A servo lies inside a drone's right tail panel, behind an opening of 39.5 x 26 mm in the lower skin, which needs a flush cover that also holds the servo down. The opening reaches from 13.5 mm aft to 26 mm ahead of the servo's shaft, and from 22 mm inboard to 4 mm outboard of the arm's plane. From the servo's shaft, the lugs' holes for M2 screws lie 9.2 mm aft and 21.7 mm ahead, 11.7 mm inboard of the arm's plane; the lugs' lower faces are 0.75 mm under the servo's middle, and the panel's surface is about 6 to 9 mm under it. The 11 mm arm, 1.5 mm thick and 4 mm wide at its end, points down through the cover and swings 25 degrees each way. Stalled, the servo twists with 0.3 N m. The yearly need is 50.

The cover is a piece of a curved skin with pillars behind it, which printing in PA12 gives in one piece. It is sintered on edge.

The plate is 0.8 mm thick and 0.2 mm smaller than the opening all round. Two pillars of 6.4 mm reach in to the lugs and clamp them, so the screws that hold the cover hold the servo too. A stall puts 0.3 N m/30.9 mm = 10 N on each lug along its screw. The arm's pull of 0.3 N m/11 mm = 27 N adds 14 N fore and aft on each and, as it acts 11.7 mm outboard of the lugs, 27 N x 11.7/30.9 = 10 N across. Together that is 20 N on each lug, which is little for an M2 screw.

The screw heads sink into 4.6 mm bores and stay under the surface. That leaves 1.75 mm of nylon between head and lug.

The arm's slot is 14 x 3 mm. At 25 degrees the arm's end moves 4.6 mm sideways and is 2 mm wide on each side of its middle, so it needs 6.6 of the 7 mm.

The model, in build123d:

```python
"""Right tail servo cover.

The origin is the inner end of the flap's hinge line; x runs ahead, square to the hinge, -y outboard along it, and z up.
The servo's shaft lies at x = 28, z = 0, and the plane of its arm, which is also that of the flap's horn, at y = -33.
"""

import math
from dataclasses import dataclass
from functools import cache
from build123d import *

UP, DOWN, AHEAD, AFT, LEFT, RIGHT = (Vector(v) for v in ((0, 0, 1), (0, 0, -1), (1, 0, 0), (-1, 0, 0), (0, 1, 0), (0, -1, 0)))
SKIN = 0.8
TRAILING_EDGE = 1.0
CLEAR = {2: 2.4, 2.5: 2.9, 3: 3.4, 4: 4.5}  # clearance holes, by thread
TIP_THICK = 0.035  # thickness over chord at the very end
SERVO = (-5.5, 18, 8, 17)  # case from x, to x, thickness, height
SERVO_LUGS, SERVO_LUG_T, SERVO_NECK = (-9.2, 21.7), 1.5, 3.2
SERVO_COVER = (-13.5, 26, -22, 4)  # x about the shaft, y about the horn
SERVO_SEAT = 2.5  # screw heads under the servo's middle


@dataclass(frozen=True)
class Panel:
    """A straight-tapered flying surface along y, with one hinged flap and its servo."""

    span: float
    lead: tuple  # x of the leading edge at root and tip
    trail: tuple
    rise: float
    thick: float
    camber: float
    hinge: tuple  # (x, y) of the hinge line's ends
    horn_y: float  # along the hinge
    servo: tuple  # the servo's shaft: ahead of the hinge, and above it

    def row(self, y):
        f = y / self.span
        return (y, self.lead[0] + f * (self.lead[1] - self.lead[0]), self.trail[0] + f * (self.trail[1] - self.trail[0]), f * self.rise, self.thick)

    def middle(self, x, y):
        """The point of the camber line at x, y."""
        _, lead, trail, rise, _ = self.row(y)
        u = (lead - x) / (lead - trail)
        return Vector(x, y, rise + 4 * self.camber * (lead - trail) * u * (1 - u))

    def half(self, x, y):
        _, lead, trail, _, thick = self.row(y)
        return foil_half((lead - x) / (lead - trail), lead - trail, thick)

    def body(self, y0, y1, wall=0.0):
        return Solid.make_loft([foil(foil_points(self.row(y), self.camber, wall)) for y in (y0, y1)], ruled=True)

    def tip(self, sizes, wall=0.0, count=9):
        """The rounded end beyond the span; with a wall, the room in it."""
        length, nose, tail, upturn, squareness = sizes
        outlines = []
        for k in range(7 if wall else count + 1):
            u = 1 - (1 - k / count) ** 2
            y, lead, trail, rise, thick = self.row(self.span + u * length)
            lead -= nose * (1 - math.sqrt(1 - 0.96 * u**squareness)) / 0.8
            trail, rise, thick = trail - tail * u**2, rise + upturn * u**3, thick - (thick - TIP_THICK) * u**2.2
            front, back, chord = lead - (2.8 + 10 * u**2) * wall, trail + (15 + 14 * u**2) * wall, lead - trail
            points = foil_points((y, front, back, rise, (thick * chord - (2.4 + 1.2 * u**2) * wall) / (front - back)), 0)
            outlines.append(foil([p + UP * 4 * self.camber * (lead - p.X) * (p.X - trail) / chord for p in points]))
        return Solid.make_loft(outlines)

    @property
    def hinge_length(self):
        return (self.middle(*self.hinge[1]) - self.middle(*self.hinge[0])).length

    @property
    def frame(self):
        """The flap's axes: y along the hinge, x forward along its chord."""
        start, end = (self.middle(*p) for p in self.hinge)
        along, ahead = (end - start).normalized(), start - self.middle(self.row(start.Y)[2], start.Y)
        up = ahead.cross(along).normalized()
        return Plane(start, x_dir=along.cross(up), z_dir=up).location


TAIL = Panel(span=260, lead=(-431, -527), trail=(-594, -633), rise=0, thick=0.115, camber=0, hinge=((-562, 33), (-601, 256)), horn_y=33, servo=(28, 0))


def rod(start, end, d):
    way = Vector(end) - Vector(start)
    return Solid.make_cylinder(d / 2, way.length, Plane(start, z_dir=way))


def foil_half(u, chord, thick):
    """Half thickness of a NACA four-digit section at u of its chord."""
    return 5 * thick * chord * (0.2969 * math.sqrt(u) - 0.126 * u - 0.3516 * u**2 + 0.2843 * u**3 - 0.1036 * u**4) + u * TRAILING_EDGE / 2


def foil_points(row, camber, wall=0.0, count=12):
    """Points from the trailing edge under the section, round its nose and back; with a wall, those of its inside."""
    y, lead, trail, rise, thick = row
    chord, end = lead - trail, 1.0

    def point(turn):
        u = 1 - math.cos(turn)
        return Vector(lead - u * chord, y, rise + 4 * camber * chord * u * (1 - u) + math.copysign(foil_half(u, chord, thick), turn))

    while wall and foil_half(end, chord, thick) < wall + 0.4:
        end -= 0.002
    turns = [math.acos(1 - end) * k / count for k in range(-count, count + 1)]
    if not wall:
        return [point(t) for t in turns]
    return [point(t) + Vector(0, 1, 0).cross(point(t - 0.005) - point(t + 0.005)).normalized() * wall for t in turns]


def foil(points):
    return Wire([Edge.make_spline(points, parameters=list(range(len(points)))), Edge.make_line(points[-1], points[0])])


def prism(outline, start, end):
    """A flat outline, drawn out along its normal from start to end."""
    face = outline.faces()[0] if not isinstance(outline, Wire) else Face(outline)
    way = max((UP, LEFT, AHEAD), key=lambda v: abs(v.dot(face.normal_at())))
    return Solid.extrude(face.moved(Location(way * (start - way.dot(face.center())))), way * (end - start))


def facing(at, way):
    """A place whose z points along way."""
    return Plane(at, z_dir=way).location


def lug_places(panel, z):
    """Places on the axes of the servo's two screws, z over its middle, facing down."""
    return [facing((panel.servo[0] + x, panel.horn_y - SERVO_NECK - SERVO[3] / 2, panel.servo[1] + z), DOWN) for x in SERVO_LUGS]


def servo_opening(panel, grow=0.0):
    x0, x1, y0, y1 = SERVO_COVER
    with BuildSketch() as plan:
        with Locations((panel.servo[0] + (x0 + x1) / 2, panel.horn_y + (y0 + y1) / 2)):
            RectangleRounded(x1 - x0 + 2 * grow, y1 - y0 + 2 * grow, 2 + grow)
    return panel.frame * prism(plan.sketch, -25, panel.servo[1])


def make_servo_cover(panel):
    """A piece of the lower skin; its two pillars clamp the servo's lugs."""
    y = (panel.frame * Pos(0, panel.horn_y, 0)).position.Y
    local = panel.frame.inverse()
    pillars = [p * rod((0, 0, 0), (0, 0, 20), 6.4) for p in lug_places(panel, -SERVO_LUG_T / 2)]
    with BuildPart() as cover:
        add(local * (panel.body(y - 30, y + 30) & servo_opening(panel, -0.2)))
        add((local * panel.body(y - 31, y + 31, SKIN)).cut(*pillars), mode=Mode.SUBTRACT)
        add([*(p * rod((0, 0, 0), (0, 0, 20), 4.6) for p in lug_places(panel, -SERVO_SEAT)), *(p * rod((0, 0, -3), (0, 0, 1), CLEAR[2]) for p in lug_places(panel, -SERVO_SEAT))], mode=Mode.SUBTRACT)
        with BuildSketch():  # the arm's slot
            with Locations((panel.servo[0], panel.horn_y)):
                RectangleRounded(14, 3, 1)
        extrude(amount=-20, mode=Mode.SUBTRACT)
    return cover.part


@cache
def make_tail_servo_cover():
    return make_servo_cover(TAIL)


left = make_tail_servo_cover()

with BuildPart() as part:
    add(left.mirror(Plane.XZ))

result = part.part
```
